This member closes the end of a battery cart's frame, under a 10 mm deck of mild steel that is welded to it and overhangs it by 60 mm. Take the deck's underside at the cart's centre line as datum. At each end it meets a side member, a channel 120 high and 55 deep with its back outward at y ±988, and the corner should look continuous. Four beam webs, 8 thick, end in it at y ±538 and ±730. A 14.7 kN foot may stand on the deck's edge midway between the inner webs. Hydrogen from the battery collects under the deck between those webs, and at least 46 cm² of opening must let it out here. Yearly need: 120.

The same 120 x 55 channel as the side members, in S235, gives a continuous band, so I saw it 1,976 long over its back and mitre both ends at 45 degrees. Its open side faces inward and takes the coped ends of the webs.

As a simple beam over the 1,068 mm between the inner webs, it sees 14,700 x 1,068/4 = 3.9 kN m. With a vent hole taken out, the section modulus is about 56,000 mm³, so the bending stress is 70 MPa even if the deck bears none of it. At the very edge the foot also stands 60 mm outside the channel's back, and twists it by up to 14,700 x 60 = 0.88 kN m. An open channel is weak in twist, so this does need the deck. Behind the channel, which spreads the moment along some 500 mm of the 10 mm plate, it gives 106 MPa. The overhang itself is too weak, though: a narrow foot's load spreads only about 60 mm to either side before it reaches the channel's back, and on 120 mm of plate the moment gives 441 MPa, where mild steel yields at 235. So as drawn, the deck's edge doesn't bear this foot. A gusset 8 thick must be welded under the overhang at y 0, between the vents, 40 high at the deck's edge and 120 at the channel's back; there it sees 46 MPa.

Twelve drilled holes of 25 mm give 59 cm². They lie between y -467 and 467, clear of the webs' welds. Hydrogen rises, so their centres sit 28 mm above mid-height, 32 below the deck. The overhang shelters them from above.

The part in build123d (millimetres):

```python
"""End channel, lying along z, which is the cart's y. The origin is on its back at mid-height, 60 below the deck's underside; x points down and y inward."""

from build123d import *

X, Y, Z = Vector(1, 0, 0), Vector(0, 1, 0), Vector(0, 0, 1)
SIDES = (-1, 1)  # near and far, or left and right
channel_h, channel_w, channel_t = 120, 55, 8  # UPN 120, with web and tapered flanges drawn at their mean wall
band_y = 988
air_d, air_rise, air_ys = 25, 28, [s * y for s in SIDES for y in (67, 133, 200, 334, 400, 467)]  # 59 cm2 at each end lets the battery's hydrogen out


def at(origin, x_dir=X, z_dir=Z):
    return Location(Plane(origin, x_dir, z_dir))


def outline(points, plane=Plane.XY):
    """A sketch through corners (x, y) or (x, y, radius)."""
    with BuildSketch(plane) as sketch:
        with BuildLine():
            Polyline(*[p[:2] for p in points], close=True)
        make_face()
        for x, y, radius in (p for p in points if len(p) == 3):
            fillet(sketch.vertices().sort_by_distance((x, y, 0))[0], radius)
    return sketch.sketch


def channel_section(plane):
    h, w, t = channel_h / 2, channel_w, channel_t
    return outline([(-h, 0), (h, 0), (h, w), (h - t, w), (h - t, t), (t - h, t), (t - h, w), (-h, w)], plane)


air_holes = [at((-air_rise, 0, y), X, -Y) for y in air_ys]
half = band_y
mitred = True
vented = True

with BuildPart() as beam:
    extrude(channel_section(Plane.XY), half, both=True)
    if mitred:
        for s in SIDES:
            split(bisect_by=Plane((0, 0, s * half), z_dir=(0, 1, s)), keep=Keep.BOTTOM)
    if vented:
        with Locations(*air_holes):
            Hole(air_d / 2, channel_t)

result = beam.part
```
